This rail carries one final drive of a tracked vehicle. It closes the gap of 335 mm between a cross tube in front and a flat bar behind, both 50 mm high, and is welded to them. A 40 mm deck post stands on its rear end. A 124 mm wide plate for the sprocket's bearing housing is welded to its outer face, centred 242 mm from the front end. The sprocket pulls forward with up to 5 kN, 150 mm outboard of the rail's centre and 62 mm above it. A lug for the reducer's torque arm stands on top, 43 mm from the front end, and takes up to 1.7 kN up or down. The arm's near face lies 29 mm inboard of the rail's centre. The vehicle works outdoors, and 100 rails are made a year.

The sprocket's pull acts well outside the rail, so the load is mostly a twist in plan: 5 kN x 150 mm = 750 N m. Between the two ends that becomes 542 N m of bending at the plate. The 62 mm of height adds 224 N m in the upright plane. The rail is therefore loaded both ways, which suits a square tube better than a channel or flat.

In 50 x 50 x 3 tube the two moments give 69 and 28 MPa, the direct pull 9 and the torque arm's force up to 12. The total of about 118 MPa is half the yield of S235. The 50 mm height matches both end members, so the welds run round flush faces. The width leaves 4 mm to the torque arm.

The rail is a plain length of tube, sawn square to 335 mm. It has no holes, because everything on it is welded.

The model, in build123d:

```python
"""Rear rail, along X about its middle; the front end is at x = -167.5."""

from build123d import *

BOTH = (-1, 1)
TUBE = 40
ROWS = (-600, -290, 280, 640)
WHEEL_MID = 3
BOX, BOX_WALL, BOX_R = 50, 3, 5
FRAME_FRONT = ROWS[0] - TUBE / 2
FRAME_REAR = ROWS[-1] + TUBE / 2
REAR_MEMBER_W = 10  # flat bar, which leaves room for the reducers
MEMBER_STEP = 287
MEMBER_X = [WHEEL_MID + way * MEMBER_STEP for way in BOTH]
RAIL_SPANS = [(FRAME_FRONT + BOX, MEMBER_X[0] - BOX / 2), (MEMBER_X[0] + BOX / 2, MEMBER_X[1] - BOX / 2), (MEMBER_X[1] + BOX / 2, FRAME_REAR - REAR_MEMBER_W)]
RAIL_L = [b - a for a, b in RAIL_SPANS]
length = RAIL_L[2]
size = BOX
wall = BOX_WALL
radius = BOX_R

with BuildPart() as piece:
    with BuildSketch(Plane.YZ):
        RectangleRounded(size, size, radius)
        RectangleRounded(size - 2 * wall, size - 2 * wall, radius - wall, mode=Mode.SUBTRACT)
    extrude(amount=length / 2, both=True)

result = piece.part
```
